This beam closes the top of a bag palletizer's rear frame and carries one rail of its travelling bridge. Measured from its left end, it rests on posts 140 mm square at 0, 2,410 and 3,290 mm, and it ends flush with the last one. The rail lies on a 10 mm bar on top, 26 mm in from the inner face, with M6 screws every 60 mm from 475 to 3,355 mm. It brings 1.75 kN, under which the beam may sag 1 mm between the first two posts. Two 25 mm shafts are pushed in from behind at 175 and 3,255 mm, 54.6 mm above the underside; each has a bearing on a 12 mm pad on the inner face, with two M14 screws 99 mm apart. Forty are needed a year, for dusty halls.

Sag and threads settle this beam. I take S235 box tube, 140 mm deep, 100 mm high and 5 mm thick, sawn to 3,430 mm. The depth matches the posts. With a second moment of 3.67 million mm4, 1.75 kN in the middle of the 2,270 mm bay bends it by 0.55 mm, even if the posts give its ends no stiffness.

A 5 mm wall alone is thin for the M6 and M14 screws. The threads are therefore cut after welding, through bar and wall or pad and wall as one. That gives 15 mm for the rail's 49 screws and 17 mm for the bearings' four.

At each shaft a 32 mm hole goes through both walls. It leaves 3.5 mm all round a 25 mm shaft, so the shaft slides in from behind without touching, although the frame is welded.

The part in build123d (millimetres):

```python
"""Rear beam, from its middle: the left end is at x = -1715, the inner face at y = -70 and the underside at z = -50."""

import math
from collections import namedtuple
from build123d import *

LEFT, RIGHT, FRONT, BACK, DOWN, UP = (-1, 0, 0), (1, 0, 0), (0, -1, 0), (0, 1, 0), (0, 0, -1), (0, 0, 1)
SIDES = (-1, 1)  # front, rear
Fix = namedtuple("Fix", "d way points")  # a row of screws: thread, the way they go in, and where they enter the tapped piece
Unit = namedtuple("Unit", "length width bolts bolt flange hub bore ring rim grub")  # self-aligning flanged bearing units, ISO 3228
UCFL205 = Unit(130, 68, 99, 14, 14, 27, 25, 35.8, 33.7, 6)
UCFL207, UCF210 = Unit(161, 90, 130, 14, 16, 34, 35, 44.4, 46.8, 8), Unit(143, 112, 111, 14, 18, 40, 50, 54.6, 62.5, 10)
Guide = namedtuple("Guide", "w h waist screw head sink top gap wide long along across deep")  # profile rails and their blocks, ISO 12090
GUIDE_25 = Guide(23, 22, 16.6, 6, 11, 9, 40, 5.5, 48, 84, 35, 35, 9)
GUIDE_PITCH = 60
Chain = namedtuple("Chain", "pitch roller inner link pin width height teeth")  # ISO 606, and the teeth of its sprockets
DECK_CHAIN = Chain(15.875, 10.16, 9.4, 13.84, 5.09, 20.7, 15, 17)
WIDTH, HEIGHT = 3430, 2500
DEPTH = 2100  # front to back
POST = 140
BEAM = 100
POST_WALL = 5
FRAME_SCREW = 5  # the largest thread that a post's or a beam's wall holds
CORNER = 1.5  # a tube's corner radius, in walls
FACE = DEPTH / 2
INNER, POST_Y = FACE - POST, FACE - POST / 2
BAY_L, BAY_R = POST, 2410  # the lift bay, between the posts
SERVICE_L, SERVICE_R = BAY_R + POST, WIDTH - POST
POST_X = (POST / 2, BAY_R + POST / 2, WIDTH - POST / 2)
POST_H = HEIGHT - BEAM
BAY_RAIL_Z = (50, 700, 1800)
TRACK_H = 25
VENT = 6  # lets the air out of a tube as it is welded shut
LIFT = 1400
TABLE_X, DECK_Z = 1250, 420
RAIL_W = 50
RAIL_Y = 660
RAIL_IN = RAIL_Y - RAIL_W / 2
ROLLER_PITCH = 20.5 * DECK_CHAIN.pitch
ROLLER_X = [TABLE_X + (k - 2.5) * ROLLER_PITCH for k in range(6)]
ROLLER_Z = 392
FOLLOWER_D = 35
FOLLOWER_W = 18
FOLLOWER_Z = (480, 560)
FOLLOWER_PLAY = 1.5  # each way; it takes up what the tracks are out along their length
BLOCK = 32
BLOCK_GAP = FOLLOWER_D / 2 + FOLLOWER_PLAY - BLOCK / 2
BLOCK_U = TRACK_H + BLOCK_GAP
HEAD_X, X_TRAVEL = 2990, 2150  # the turning axis, parked
SEAT_T = 10
X_RAIL_Y = 936
BEDDING, SHIM = 2, 1  # the epoxy under a rail and the shims on a rail block take up what the weldments are out
X_RAIL_X = HEAD_X - X_TRAVEL / 2
X_RAIL_Z = HEIGHT + SEAT_T + BEDDING
X_RAIL_LONG = 2940
OVERRUN = 10  # from the end of an axis's travel to its buffer or shock absorber
TRUCK_Z = X_RAIL_Z + GUIDE_25.top + SHIM
BELT_BACK = 2
PULLEY_D = 112.75
CLAMP_BLOCK = 40
X_SHAFT_OFF = 75
X_SHAFT_X = (BEAM + X_SHAFT_OFF, WIDTH - BEAM - X_SHAFT_OFF)
X_SHAFT_Z = TRUCK_Z - CLAMP_BLOCK - BELT_BACK - PULLEY_D / 2
X_SHAFT_HOLE = 32
GUARD_SCREW_Y, GUARD_SCREW_Z = FACE - 22, (330, 950, 1570, 2190)
PANEL_SCREW = 60
PANEL_Z = [(a + BEAM / 2, b - BEAM / 2) for a, b in zip(BAY_RAIL_Z, (*BAY_RAIL_Z[1:], HEIGHT - BEAM / 2))]
NOTCH = (72, 182)
CABINET_Z = (750, 1665)
SENSOR_HOLES = (20, 40)
FLAG_W = 60
FLAG_X = HEAD_X - 20
AIR_Y, AIR_Z = -985, 2325
HUB_HOLES = 120
OIL_Z, INLET_Z = 1000, 540
PALLET_EYE_X = 650


def facing(at, way, across=None):
    """A place whose z axis points that way."""
    return Plane(at, x_dir=across, z_dir=way).location


def fixing(d, place, points):
    """The screws that go down through a part's holes into the face that it stands on."""
    return Fix(d, tuple(-Plane(place).z_dir), [tuple((place * Pos(*p)).position) for p in points])


def ring_of(diameter, count, start=0):
    return [(diameter / 2 * math.cos(a), diameter / 2 * math.sin(a), 0) for a in (math.radians(start + k * 360 / count) for k in range(count))]


def bolts_of(unit):
    return ring_of(unit.bolts * math.sqrt(2), 4, 45) if unit is UCF210 else ring_of(unit.bolts, 2)


def rail_holes(length):
    return [((k + 0.5) * GUIDE_PITCH - length / 2, 0, 0) for k in range(length // GUIDE_PITCH)]


def sensor_fixing(place):
    return fixing(4, place, [(-x, 0, 0) for x in SENSOR_HOLES])


Z_SENSORS = [facing((BAY_R - BLOCK_U + FOLLOWER_W + 5, INNER, FOLLOWER_Z[0] + z), FRONT, LEFT) for z in (0, LIFT)]
X_SENSORS = [facing((FLAG_X - x + s * (FLAG_W + OVERRUN) / 2, -INNER, HEIGHT - 10), BACK, UP) for x, s in ((0, 1), (X_TRAVEL, -1))]  # they trip just past the travel
PALLET_EYE = facing((PALLET_EYE_X, BEAM / 2, BEAM - 10), BACK, UP)  # it looks up between two rollers, and stops the pallet in the middle
FRAME_HUB = facing((POST_X[1] + 25, INNER, 1300), FRONT, RIGHT)
HUB_POINTS = [(0, s * HUB_HOLES / 2, 0) for s in SIDES]
AIR_UNIT, OIL_PUMP, INLET = facing((SERVICE_L, AIR_Y, AIR_Z), RIGHT, BACK), facing((POST_X[2], INNER, OIL_Z), FRONT, RIGHT), facing((POST_X[2], -INNER, INLET_Z), BACK, LEFT)
AIR_HOLES, OIL_HOLES, INLET_HOLES = [(s * 38, 30, 0) for s in SIDES], [(s * 45, 125, 0) for s in SIDES], [(s * 50, s * 45, 0) for s in SIDES]
TABLE_CLEAT = facing((2250, RAIL_Y, DECK_Z - BEAM), DOWN, RIGHT)
CLEAT_HOLES = [(s * 16, 0, 0) for s in SIDES]
GUARD_FIX = {(x, s): Fix(FRAME_SCREW, way, [(x, s * GUARD_SCREW_Y, z) for z in GUARD_SCREW_Z]) for x, way in ((BAY_L, LEFT), (BAY_R, RIGHT)) for s in SIDES}
PANELS = [(-1, 0), (-1, 2), (1, 0), (1, 1), (1, 2)]  # side and storey
PANEL_FIX = {(s, k): [Fix(FRAME_SCREW, way, [(x, s * GUARD_SCREW_Y, z) for z in (PANEL_Z[k][0] + PANEL_SCREW, PANEL_Z[k][1] - PANEL_SCREW - NOTCH[1] * ((s, k, way) == (-1, 2, LEFT)))])
                      for x, way in ((SERVICE_L, LEFT), (SERVICE_R, RIGHT))] for s, k in PANELS}
CABINET_FIX = [Fix(FRAME_SCREW, way, [(x, -POST_Y + 20, z) for z in (CABINET_Z[0] + 80, CABINET_Z[1] - 80)]) for x, way in ((SERVICE_L, LEFT), (SERVICE_R, RIGHT))]
TRAY_FIX = Fix(FRAME_SCREW, BACK, [(x, -FACE, POST_H + 58) for x in (60, 570, 1080, 1590, 2100, 2220, 2440)])
BEHIND_SHAFT_PADS = [Fix(UCFL205.bolt, (0, s, 0), [(x + u, s * INNER, X_SHAFT_Z) for x in X_SHAFT_X for u, _, _ in bolts_of(UCFL205)]) for s in SIDES]  # tapped through pad and wall as one
BEHIND_ROLLER_PADS = Fix(UCFL207.bolt, BACK, [(x + u, RAIL_IN, ROLLER_Z) for x in ROLLER_X for u, _, _ in bolts_of(UCFL207)])
UNDER_RAIL_SEATS = [fixing(GUIDE_25.screw, Pos(X_RAIL_X, s * X_RAIL_Y, HEIGHT), rail_holes(X_RAIL_LONG)) for s in SIDES]
FRAME_FIXINGS = [*BEHIND_SHAFT_PADS, BEHIND_ROLLER_PADS, *UNDER_RAIL_SEATS, *GUARD_FIX.values(), *(f for pair in PANEL_FIX.values() for f in pair), *CABINET_FIX, TRAY_FIX, *map(sensor_fixing, [*Z_SENSORS, *X_SENSORS, PALLET_EYE]),
                 fixing(4, FRAME_HUB, HUB_POINTS), fixing(5, AIR_UNIT, AIR_HOLES), fixing(5, OIL_PUMP, OIL_HOLES), fixing(5, INLET, INLET_HOLES), fixing(4, TABLE_CLEAT, CLEAT_HOLES)]


def pegs(points, way, d, length, origin=(0, 0, 0), mode=Mode.ADD):
    """Cylinders that start at the points and run that way."""
    with Locations(*[facing(Vector(p) - Vector(origin), way) for p in points]):
        Cylinder(d / 2, length, align=(Align.CENTER, Align.CENTER, Align.MIN), mode=mode)


def holes(points, way, d, depth, origin=(0, 0, 0)):
    pegs(points, way, d, depth, origin, Mode.SUBTRACT)


def box_section(plane, w, h, wall):
    with BuildSketch(plane) as section:
        RectangleRounded(w, h, CORNER * wall)
        RectangleRounded(w - 2 * wall, h - 2 * wall, (CORNER - 1) * wall, mode=Mode.SUBTRACT)
    return section.sketch


def box_tube(size, wall, origin=None, vent=None):
    """A tube along the longest of its three sizes. A frame member names its place, and gets the tapped holes that fall on it."""
    k = size.index(max(size))
    extrude(box_section((Plane.YZ, Plane.ZX, Plane.XY)[k], size[(k + 1) % 3], size[(k + 2) % 3], wall), amount=size[k] / 2, both=True)
    for fix in FRAME_FIXINGS if origin else ():
        if on := [p for p in fix.points if all(abs(a - b) < s / 2 + 0.01 for a, b, s in zip(p, origin, size))]:
            holes(on, fix.way, fix.d, wall + 1, origin)
    if vent:
        holes([[-w * s / 2 for w, s in zip(vent, size)]], vent, VENT, wall + 1)


BEAM_AT = [(WIDTH / 2, s * POST_Y, HEIGHT - BEAM / 2) for s in SIDES]

with BuildPart() as part:
    box_tube((WIDTH, POST, BEAM), POST_WALL, BEAM_AT[1])
    holes([(x, FACE, X_SHAFT_Z) for x in X_SHAFT_X], FRONT, X_SHAFT_HOLE, POST, BEAM_AT[1])

result = part.part
```
